The rocker turns a pedal's swing into pump strokes and, when the pedal is lifted, closes a brake. 300 a year, greased, inside a cover.

Datum: pivot axis, at mid-width; x forwards, z up.

- Two pivots drive it by 12 mm squares; their heads start 39.5 mm from the middle. An M5 set screw in each hub keeps them in. Their flats lie along the pedal's legs, which droop 14.5° at rest.
- It swings 25° down and 14.5° up from rest, round a fixed block 58 mm wide whose front is at x = 31.
- Pump rod: 10 mm flat end at x = 60, level with the axis at rest. It goes down 26 mm to a deck that must stop the rocker. Load 2.1 kN.
- Brake: two ears, underside at z = 30, with 24 mm round buttons that hang down to z = 25; 23 mm wide overall. Two 19 mm rollers on M8 studs, 20.3 mm either side of the middle, must cross the buttons' centres, 74.5 mm from the axis at z = 37, and stop just beyond.

The block stands in the way, so the rocker is a fork. Its legs are 59 mm apart, 10 mm thick and 19 mm deep. Under 2.1 kN each sees at most 2,100 × 60 / 2 / (10 × 19² / 6) = 105 MPa.

It is milled from quenched and tempered 42CrMo4. The cross-bridge starts 43 mm from the axis, which clears the block by about 1.8 mm at full lift.

Under the bridge is a round nose of 12 mm radius. From rest down it bears on the rod's end at every angle, and it lands on the deck at the bottom. When the pedal is lifted it leaves the rod, by up to 14 mm. Only its underside is hardened further.

The horns rise 18° at rest and carry the studs in their ends, pointing straight out from the axis. A 27 mm channel between them clears ears and buttons, and its floor meets the ears' underside to stop the lift with the rollers past the crests.

The broached squares are turned 32.5° to the horns, to suit the drooping pedal.

CAD program (CadQuery, mm):

```python
"""Rocker. A fork about the fixed block, drawn with its horns along x; at rest they rise 18 degrees from there.
Its hardened nose bears across the pump rod's flat end, greased."""

import cadquery as cq
from math import asin, cos, degrees, radians, sin, sqrt

RIM_LIP = 4
PLATE_T = 8
COLUMN_L = 214
SPIGOT_L = 16
LOWER_H = 60
PUMP_X = 31
NOSE_L = 30
FLANGE_T = 9
BOSS_H = 54
GUIDE_T = 2
PEDAL_DROOP = 14.5
PIVOT_X = -29
PIVOT_Z = 305
SQUARE = 12
ROCKER_W, ROCKER_T, ROCKER_L, ROCKER_R, HORN_UP = 79, 24, 66.5, 20, 7  # its horns carry the rollers
ROCKER_GAP, BRIDGE_AT, BRIDGE_END, FORK_R, ROCKER_TILT = 59, 43, 62, 9, 18
CHANNEL_W, CHANNEL_R = 27, 4  # between the horns
PRESS, LOCK = 25, 14.5  # pedal angles: right down, and right up
EAR_W = 16
CAM_H = 3
SQUEEZE = 0.7
SHIM_T = 0.5
ROLLER_D = 19
STUD_D = 8
LEG_W = (ROCKER_W - ROCKER_GAP) / 2
DECK = NOSE_L + SPIGOT_L + FLANGE_T
UPPER_H = DECK + BOSS_H
ROCKER_ARM = PUMP_X - PIVOT_X
SQUARE_TURN = ROCKER_TILT + PEDAL_DROOP
LOWER_Z = RIM_LIP + PLATE_T
LOWER_TOP = LOWER_Z + LOWER_H
COLUMN_Z = LOWER_TOP - SPIGOT_L
UPPER_Z = COLUMN_Z + COLUMN_L - SPIGOT_L - NOSE_L
DECK_Z = UPPER_Z + DECK
BRAKE_Z = UPPER_Z + UPPER_H + GUIDE_T
NOSE_UP = PRESS + degrees(asin((DECK_Z + ROCKER_T / 2 - PIVOT_Z) / ROCKER_ARM))  # the rocker's nose at rest; pressed right down, it lands on the deck
LOCKED = radians(ROCKER_TILT + LOCK)
CHANNEL_FLOOR = (BRAKE_Z - PIVOT_Z - BRIDGE_END * sin(LOCKED)) / cos(LOCKED)
ROLLER_Y = EAR_W / 2 + SHIM_T + CAM_H - SQUEEZE + ROLLER_D / 2
ROLLERS = [(s * ROLLER_Y, 0) for s in (-1, 1)]


def rocker_side():
    """The hub, a leg that ends in a horn, and the round nose under it."""
    r = ROCKER_T / 2
    nose_x = ROCKER_ARM * cos(radians(NOSE_UP - ROCKER_TILT))
    nose_z = ROCKER_ARM * sin(radians(NOSE_UP - ROCKER_TILT))
    return (
        cq.Workplane("XZ")
        .moveTo(0, -r)
        .lineTo(nose_x - sqrt(r**2 - (nose_z + r) ** 2), -r)
        .threePointArc((nose_x, nose_z - r), (ROCKER_L, nose_z - sqrt(r**2 - (ROCKER_L - nose_x) ** 2)))
        .lineTo(ROCKER_L, HORN_UP)
        .lineTo(sqrt(r**2 - HORN_UP**2), HORN_UP)
        .threePointArc((-r, 0), (0, -r))
        .close()
    )


rocker = (
    rocker_side()
    .extrude(ROCKER_W / 2, both=True)
    .edges("|Y")
    .filter(lambda e: 1 < e.Center().x < ROCKER_ARM)
    .fillet(ROCKER_R)
)

fork = cq.Workplane("XY").box(2 * BRIDGE_AT, ROCKER_GAP, 2 * ROCKER_T).edges("|Z").fillet(FORK_R)
mouth = (
    cq.Workplane("XY", origin=(BRIDGE_END, 0, 0))
    .box(ROCKER_L, CHANNEL_W, 2 * ROCKER_T, centered=(False, True, True))
    .edges("|Z")
    .fillet(CHANNEL_R)
)
channel = (
    cq.Workplane("XY", origin=(0, 0, CHANNEL_FLOOR))
    .box(ROCKER_L, CHANNEL_W, ROCKER_T, centered=(False, True, False))
    .edges("|X")
    .fillet(CHANNEL_R)
)
rocker = rocker.cut(fork).cut(mouth).cut(channel)

# a set screw enters each hub, square to a flat of the pivot
pivot = cq.Workplane("XY").box(SQUARE, ROCKER_W, SQUARE).rotate((0, 0, 0), (0, 1, 0), SQUARE_TURN)
screws = (
    cq.Workplane("YZ", origin=(-ROCKER_T / 2, 0, 0))
    .pushPoints([(s * (ROCKER_GAP + LEG_W) / 2, 0) for s in (-1, 1)])
    .circle(5 / 2)
    .extrude(ROCKER_T / 2)
    .rotate((0, 0, 0), (0, 1, 0), SQUARE_TURN)
)
studs = (
    cq.Workplane("YZ", origin=(ROCKER_L, 0, 0))
    .pushPoints(ROLLERS)
    .circle(STUD_D / 2)
    .extrude(-(ROCKER_L - BRIDGE_AT + STUD_D / 2))
)
rocker = rocker.cut(pivot).cut(screws).cut(studs)

result = rocker
```
